A technician must see through this part whether the contact blades of a switch pole are open, while it keeps fingers and arc gas apart. It lies between the pole's housing, which has an opening of 23 x 31, and a cap whose inner face is 4.5 and whose outer face is 6.5 above the housing's top, with an opening of 26 x 34 on the same centre, bevelled by 0.5 round its inner edge; inside the cap there is room for 31 x 73, and the blades swing to 2.3 below the housing's top. Two screw wells, 6.3 across, open in the housing's top, 12.4 to one side of the centre and 20 toward either end. It takes no more than a finger's push, works indoors, and 80,000 are made a year.

To be seen through and to resist flame, the window is moulded in clear PC V0. On the lower deck it faces the base and only closes the housing, but one tool then serves all eight.

It needs no fastener. A flange of 29 x 37 rests on a rim 3 wide round the housing's opening, and its top meets the cap's inner face 4.5 higher. The screw wells narrow the rim to 1.6 at two corners, but it still runs all round. It reaches about 1.4 under the cap on all sides, so the cap traps it.

Above the flange the pane rises into the cap's opening with 0.1 of play a side. It stops 0.8 below the cap's face, so a flat object laid on the cap touches the rim and not the pane.

From below it is cored to 23 x 31, the size of the housing's opening, so the core's walls do not narrow the view. The core leaves a pane 2 thick. Solid, the piece would be 5.7 thick there, and would cool slowly and sink, which spoils the view. The blades stay 6 away from the pane.

The model, in build123d:

```python
"""Window. z = 0 is the axis on which the blades turn; the housing's top lies at z = 30.5, and the cap above it."""

from math import radians, tan
from build123d import *

DRAFT = 0.5
DEEP_DRAFT = 1
WALL = 2
CORNER_R = 0.8
ROOT_R = 0.5
PLAY = 0.1
SHELL_H = 30.5
CAP_TOP = 37
WINDOW, WINDOW_SUNK = (26, 34), 0.8
WINDOW_OPENING, WINDOW_FLANGE = (23, 31), (29, 37)
CUT = Mode.SUBTRACT


def both(half):
    return (-half, half)


def wider(span, margin):
    return (min(span) - margin, max(span) + margin)


def square_to(axis, at=0):
    """The sketch plane across an axis; its coordinates are (y, z), (x, z) or (x, y)."""
    return {"x": Plane.YZ.offset(at), "y": Plane.XZ.offset(-at), "z": Plane.XY.offset(at)}[axis]


def patch(u, v, mode=Mode.ADD):
    """Draws a rectangle over two spans."""
    with Locations((sum(u) / 2, sum(v) / 2)):
        Rectangle(abs(u[1] - u[0]), abs(v[1] - v[0]), mode=mode)


def pad(sketch, axis, span, mode=Mode.ADD, taper=0, radius=0):
    """An extruded sketch."""
    length, solids = span[1] - span[0], []
    for face in sketch.faces():
        with BuildPart(mode=Mode.PRIVATE) as feature:
            extrude(face, abs(length), dir=(0, 0, 1))
            if taper:
                draft(feature.faces().filter_by(Plane.XY, reverse=True), Plane.XY, taper)
            if radius:
                fillet(feature.edges().group_by(Axis.Z)[-1], radius)
            if (length < 0) != (axis == "y"):
                mirror(about=Plane.XY, mode=Mode.REPLACE)
        solids.append(square_to(axis, span[0]) * feature.part)
    add(solids, mode=mode)


def block(x, y, z, mode=Mode.ADD, pull=None, taper=DRAFT):
    """An extruded rectangle over three spans; it is drafted if a pull is named, and a negative taper widens it."""
    spans = {"x": x, "y": y, "z": z}
    span = spans.pop(pull or "z")
    flare = abs(span[1] - span[0]) * tan(radians(max(-taper, 0)))
    with BuildSketch(mode=Mode.PRIVATE) as section:
        patch(*[wider(side, flare) for side in spans.values()])
    pad(section.sketch, pull or "z", span[::-1] if flare else span, mode, abs(taper) if pull else 0)


def hollow(x, y, z, pull, radius=CORNER_R, taper=DRAFT):
    """A rectangular pocket with all its inside corners rounded."""
    with BuildPart(mode=Mode.PRIVATE) as core:
        block(x, y, z, pull=pull, taper=taper)
        mouth = square_to(pull, {"x": x, "y": y, "z": z}[pull][0])
        fillet([edge for edge in core.edges() if not mouth.contains(edge.center())], radius)
    add(core.part, mode=CUT)


ledge, top = CAP_TOP - WALL, CAP_TOP - WINDOW_SUNK
with BuildPart() as window:
    with BuildSketch(Plane.XY.offset(SHELL_H)):
        RectangleRounded(*WINDOW_FLANGE, WALL)
    extrude(amount=ledge - SHELL_H, taper=DEEP_DRAFT)
    with BuildSketch(Plane.XY.offset(ledge)):
        RectangleRounded(*[size - 2 * PLAY for size in WINDOW], CORNER_R)
    extrude(amount=top - ledge)
    fillet(window.edges(Select.LAST).group_by(Axis.Z)[0], ROOT_R)
    hollow(both(WINDOW_OPENING[0] / 2), both(WINDOW_OPENING[1] / 2), (SHELL_H, top - WALL), "z")

result = window.part
```
